- Drives a side brush of a floor robot from a belt above. z = 0 at the top of the lower bearing.
- Lower bearing: moulded bush, bore 6.6 mm, z −6 to 0; it also carries the weight. Upper bearing: plastic cap, bore 6.6 mm, z 29 to 31, fitted last.
- Belt: round rubber, 1.5 mm, centred at z 25.5. Its driving pulley has a belt radius of 6.5 mm and turns at 300 rpm; the brush needs 150 rpm and 3 mN·m.
- Brush hub, fitted from below: hexagonal socket, 5.15 mm across flats, z −11.4 to −6.3. A 2.2 mm tapping screw comes up through it from a seat at z −12.6, 6.5 mm long.
- The cap's legs leave a radius of 16 mm free.
- 200,000 a year, two in each robot.

Half speed asks for a belt radius of 13 mm. The pulley's rim is then 27 mm across and clears the cap's legs by 2.5 mm. Shaft and pulley are one acetal moulding, which saves a press fit and runs in plastic bearings with a little grease. Two side cores form the round-bottomed belt groove.

Both journals are 6.4 mm, with 0.2 mm of play. A collar rests on the lower bush, and a shoulder below the cap limits lift to 0.4 mm.

Underneath, a hexagon 5 mm across flats and 5.2 mm long takes the torque, so the screw only holds the hub on. Its pilot hole is cored up the middle.

A solid shaft of this length would sink and cool slowly. A tapered bore from the top hollows it down to 3 mm above the hexagon, and the pulley is dished from above.

The part in OpenSCAD (millimetres):

```openscad
// Spindle. Here z is measured from the floor: the top of the lower bearing, the brief's z = 0, is at z = 17.

$fn = 96;

WALL = 2;
CORE_DRAFT = 0.6;
LEAD_IN = 0.3;
SMALL_PILOT = 1.75;
END_PLAY = 0.1;
HEX_AF = 5;
HEX_Z = [5.6, 10.8];
JOURNAL_D = 6.4;
BUSH_Z = [11, 17];
BELT_Z = 42.5;
BELT_D = 1.5;
SPINDLE_R = 13;
PULLEY_W = 3.6;
CAP_Z = 46;
eps = 0.01;

function lean(height, draft) = abs(height) * tan(draft);

function unit(v) = v / norm(v);

// The arc of radius r that rounds corner p between its neighbours a and b.
function arc(a, p, b, r) =
    let (
        u = unit(a - p),
        v = unit(b - p),
        half = acos(u * v) / 2,
        centre = p + unit(u + v) * r / sin(half),
        start = p + u * r / tan(half) - centre,
        from = atan2(start[1], start[0]),
        turn = (u[1] * v[0] - u[0] * v[1] > 0 ? 1 : -1) * (180 - 2 * half),
        steps = ceil(abs(turn) * $fn / 360)
    )
    [for (i = [0:steps]) centre + r * [cos(from + turn * i / steps), sin(from + turn * i / steps)]];

function xy(corner) = [corner[0], corner[1]];

// A closed outline through corners [u, v] or [u, v, fillet radius].
module outline(corners) {
    n = len(corners);
    polygon([for (i = [0:n - 1])
        each len(corners[i]) > 2
            ? arc(xy(corners[(i + n - 1) % n]), xy(corners[i]), xy(corners[(i + 1) % n]), corners[i][2])
            : [corners[i]]]);
}

// Revolves a section [r, z] about the z axis.
module turned(corners) {
    rotate_extrude() outline(corners);
}

// A hole, d across behind the lead-in at its mouth.
module bore(mouth, end, d, draft = 0, lead = LEAD_IN) {
    way = end > mouth ? 1 : -1;
    start = lead > 0 ? [[d / 2 + lead, mouth], [d / 2, mouth + way * lead]] : [[d / 2, mouth]];
    turned([
        [0, mouth - way * eps],
        [d / 2 + lead, mouth - way * eps],
        each start,
        [d / 2 - lean(end - mouth, draft), end],
        [0, end]
    ]);
}

// A cored hole in which a tapping screw forms its thread.
module pilot_hole(mouth, end, d) {
    bore(mouth, end, d, CORE_DRAFT);
}

// Corners of a pulley's rim from below to above, with a round-bottomed 60 degree groove for the belt.
function belt_groove(radius, z) =
    let (rim = radius + BELT_D / 3, mouth = (BELT_D + BELT_D / 3) * tan(30))
    [
        [rim, z - PULLEY_W / 2],
        [rim, z - mouth],
        [radius - BELT_D, z, BELT_D / 2],
        [rim, z + mouth],
        [rim, z + PULLEY_W / 2]
    ];

// A hexagonal drive, across_flats wide at z0, that narrows down to z1.
module hexagon(across_flats, z0, z1, draft) {
    translate([0, 0, z1])
        cylinder(
            h = z0 - z1 + eps,
            r1 = (across_flats / 2 - lean(z0 - z1, draft)) / cos(30),
            r2 = (across_flats / 2 + lean(eps, draft)) / cos(30),
            $fn = 6
        );
}

journal = JOURNAL_D / 2;
collar = BUSH_Z[1] + END_PLAY;
top = CAP_Z + WALL + 0.5;
below = BELT_Z - PULLEY_W / 2;
above = BELT_Z + PULLEY_W / 2;

difference() {
    union() {
        turned([
            [0, HEX_Z[1]],
            [journal - LEAD_IN, HEX_Z[1]],
            [journal, HEX_Z[1] + LEAD_IN],
            [journal, collar],
            [4.1, collar],
            [4.35, below, 0.8],
            each belt_groove(SPINDLE_R, BELT_Z),
            [SPINDLE_R - 2.4, above],
            [SPINDLE_R - 2.5, below + 1.8, 0.5],
            [4.3, below + 1.8, 0.5],
            [4.2, CAP_Z - 0.3],
            [journal, CAP_Z - 0.3],
            [journal, top - LEAD_IN],
            [journal - LEAD_IN, top],
            [0, top]
        ]);
        hexagon(HEX_AF, HEX_Z[1], HEX_Z[0], CORE_DRAFT);
    }
    bore(top, HEX_Z[1] + 3, 4.1, CORE_DRAFT, 0);
    pilot_hole(HEX_Z[0], HEX_Z[1] + 1.3, SMALL_PILOT);
}
```
